- Closes a placement machine's front between hood and feeders. No hand may reach the nozzles, which come forward to y 848.
- Datum: the machine's middle on the floor; x right, y forward, z up, in mm.
- Cheeks stand at x -520 and 395, with M4 threads at y 1,101, z 1,019 and 1,041.
- The shut hood rests on the guard at z 1,055; its flange spans y 1,112 to 1,141.
- The hood's lock cam, at x 96, reaches down to z 1,077. Its front face, at y 1,092.9, needs a keeper.
- A safety switch, 36 x 26 x 13, sits at x 150, z 1,077, on two M4 screws 22 apart. It must face the hood's magnet, at y 1,112, within 6.
- A cabinet rolls in below: x -500 to -15, top z 1,005.
- Feeders, top z 904, stand at 21 pitch about x 190. A fixed guard beside them, x -7 to 394, ends at y 900, z 910.
- 300 a year.

The guard must bridge 915 mm between the cheeks, carry the hood's edge and shut the way over the feeders. Laser-cut and folded DC01 steel, 1.9 mm thick and powder coated, does this without a tool of its own.

The front face is 45 high. Its end flanges, 30 deep, are screwed to the cheeks, and the top flange bears the hood. Its lower edge, at z 1,010, clears the cabinet by 5.

From x -7 to 390, beside the cabinet, an apron drops to z 985, slopes inward and runs level for its last 100 mm. This roof lies 6 above the feeders and ends 52 before the nozzles' reach, so a hand is stopped well ahead of them.

A tongue 104 wide rises 38 above the top. The lock's cam catches behind it with 0.2 play. The switch on its front ends at y 1,108, 4 from the magnet.

Rows of 6 mm holes run along the front at 21 pitch.

Each end flange has two 4.5 mm holes at y 1,101, z 1,019 and 1,041, and the tongue two M4 threads at x 139 and 161, z 1,077; without them neither the guard nor the switch could be fastened. The guard is 914 wide, 0.5 short of each cheek. At 915 the coat alone, about 0.1 on each end, would make it 0.2 too wide; 914 leaves 0.8 for the folds' tolerance.

The part in build123d (millimetres):

```python
"""Feeder guard. The hood lies on it; its tongue keeps the lock's cam. The middle 13 small holes of each row about BANK_X are in line with the feeder slots; the others mark none. From left on, an apron runs in as a roof close over the feeders.

Here y runs to the rear, against the brief's: its y 1,120 is -1120.
"""

import math

from build123d import *

T = 1.9
PICK_Z = 903
NARROW_X, WIDE_X = -520, 395  # inner sides of the cheeks
GUARD_X = (NARROW_X + 0.5, WIDE_X - 0.5)  # leaves room for the coat and the folds' tolerance
HOOD_SILL = 1055
HOOD_LOCK_AT = (96, 1122)
GUARD_Y = -1120
KEEPER_Y = -1095
INTERLOCK_X = 150
CABINET_X = (-500, -15)
BANK_X = 190
SLOT_PITCH = 21
FEEDER_TABLE_Y = (-900, -700)
FEEDER_TOP = PICK_Z + 1
APRON_Z = 985
TUNNEL_Y = (-1000, FEEDER_TABLE_Y[0])
TUNNEL_Z = FEEDER_TOP + 6
BANK_GUARD_X = (CABINET_X[1] + 8, WIDE_X - 1)
RIGHT = (1, 0, 0)
BACK = (0, 1, 0)
UP = (0, 0, 1)
ALONG, CUT = {"X": RIGHT, "Y": BACK, "Z": UP}, Mode.SUBTRACT


def about(centre, size):
    return centre - size / 2, centre + size / 2


def span(size):
    """A size lies about zero; a pair of ends is put in order."""
    return tuple(sorted(size)) if isinstance(size, (tuple, list)) else about(0, size)


def extent(ends):
    return span(ends)[1] - span(ends)[0]


def row(centre, pitch, count):
    return [centre + pitch * (k - (count - 1) / 2) for k in range(count)]


def workplane(axis, at):
    """Sketches across X are drawn in y and z, across Y in x and z, across Z in x and y."""
    return {"X": Plane.YZ, "Y": Plane.XZ, "Z": Plane.XY}[axis].offset(-at if axis == "Y" else at)


def outline(points):
    """The sketch through corners (u, v) or (u, v, radius)."""
    corners, arcs = [Vector(*point[:2]) for point in points], []
    for k, (here, point) in enumerate(zip(corners, points)):
        if len(point) > 2 and point[2]:
            back, on = (corners[k - 1] - here).normalized(), (corners[(k + 1) % len(corners)] - here).normalized()
            half = math.radians(back.get_angle(on)) / 2
            leg, rise = point[2] / math.tan(half), point[2] / math.sin(half) - point[2]
            arcs.append([here + back * leg, here + (back + on).normalized() * rise, here + on * leg])
        else:
            arcs.append([here])
    edges = []
    for arc, following in zip(arcs, arcs[1:] + arcs[:1]):
        if len(arc) > 1:
            edges.append(Edge.make_three_point_arc(*arc))
        if (following[0] - arc[-1]).length > 1e-6:
            edges.append(Edge.make_line(arc[-1], following[0]))
    return Face(Wire(edges))


def prism(axis, points, along, mode=Mode.ADD):
    prisms(axis, [points], along, mode)


def prisms(axis, outlines, along, mode=Mode.ADD):
    """A pattern of sketches in one extrusion."""
    extrude([workplane(axis, span(along)[0]) * outline(points) for points in outlines], extent(along), dir=ALONG[axis], mode=mode)


def rounds(axis, d, along, centres=((0, 0),), mode=Mode.ADD):
    """Round bosses at centres in the sketch."""
    circles = [workplane(axis, span(along)[0]).location * Pos(*centre) * Face(Wire.make_circle(d / 2)) for centre in centres]
    extrude(circles, extent(along), dir=ALONG[axis], mode=mode)


def bores(axis, d, along, centres=((0, 0),)):
    rounds(axis, d, along, centres, CUT)


def band(path, t, radius=None):
    """The section of a sheet that lies to the left of a path (to the right if t is negative). A third number at a corner is its inside radius."""
    corners = [Vector(*point[:2]) for point in path]
    ways = [(b - a).normalized() for a, b in zip(corners, corners[1:])]
    near, far = [], []
    for here, point, before, after in zip(corners, path, ways[:1] + ways, ways + ways[-1:]):
        turn, mitre = before.cross(after).Z * t, Vector(UP).cross(before + after) / (1 + before.dot(after))
        inside = point[2] if len(point) > 2 else radius or abs(t)
        radii = (0, 0) if abs(turn) < 1e-9 else (inside + abs(t), inside) if turn > 0 else (inside, inside + abs(t))
        near.append((here.X, here.Y, radii[0]))
        far.append((here.X + mitre.X * t, here.Y + mitre.Y * t, radii[1]))
    return near + far[::-1]


def folded(axis, path, along, t=T, radius=None):
    prism(axis, band(path, t, radius), along)


def pan(axis, u, v, face, edges, t=T):
    """A sheet at face with flanges that reach to edges, for the low and high side of u and of v; None leaves one off."""
    names, sizes = [name for name in "XYZ" if name != axis], (span(u), span(v))
    sense = math.copysign(1, next(edge for edge in edges if edge is not None) - face)
    for k in (0, 1):
        (low, high), (first, last), others = sizes[k], edges[2 * k:2 * k + 2], edges[2 - 2 * k:4 - 2 * k]
        path = [(low, first)] * (first is not None) + [(low, face), (high, face)] + [(high, last)] * (last is not None)
        order = 1 if names[k] < axis else -1
        width = [end + way * (2 * t + 0.5) * (edge is not None) for end, way, edge in zip(sizes[1 - k], (1, -1), others)]
        folded(names[1 - k], [point[::order] for point in path], width, t * sense * order)


def screw_holes(piece):
    """Cuts the screw holes that HOLES lists for this piece."""
    for kind in ("counterbore", "clear", "tapped"):
        if tools := [Solid.make_cylinder(d / 2, depth, Plane(mouth, z_dir=way)) for what, d, depth, mouth, way in HOLES[piece] if what == kind]:
            add(tools, mode=CUT)


piece = "Feeder guard"
HOLES = {piece: []}
# Clear holes for the cheeks' M4 threads, and M4 threads for the safety switch; these are drawn at 4, and the laser cuts 3.3 for the tap.
HOLES[piece] += [("clear", 4.5, T, (x, GUARD_Y + 19, z), RIGHT) for x in (GUARD_X[0], GUARD_X[1] - T) for z in (1019, 1041)]
HOLES[piece] += [("tapped", 4, T, (x, KEEPER_Y, HOOD_SILL + 22), BACK) for x in about(INTERLOCK_X, 22)]
left = BANK_GUARD_X[0]

with BuildPart() as guard:
    pan("Y", GUARD_X, (1010, HOOD_SILL), GUARD_Y, (GUARD_Y + 30, GUARD_Y + 30, None, GUARD_Y + 18))
    folded("X", [(GUARD_Y + 10, HOOD_SILL), (KEEPER_Y, HOOD_SILL), (KEEPER_Y, HOOD_SILL + 38)], (HOOD_LOCK_AT[0] - 25, INTERLOCK_X + 25), -T)
    folded("X", [(GUARD_Y, 1010), (GUARD_Y, APRON_Z), *[(y, TUNNEL_Z) for y in TUNNEL_Y]], (left, WIDE_X - 5))
    bores("Y", 6, (GUARD_Y, GUARD_Y + T), [(x, z) for centre, z in ((-250, 1038), (BANK_X, 1038), (BANK_X, 997)) for x in row(centre, SLOT_PITCH, 17)])
    screw_holes(piece)

result = guard.part
```
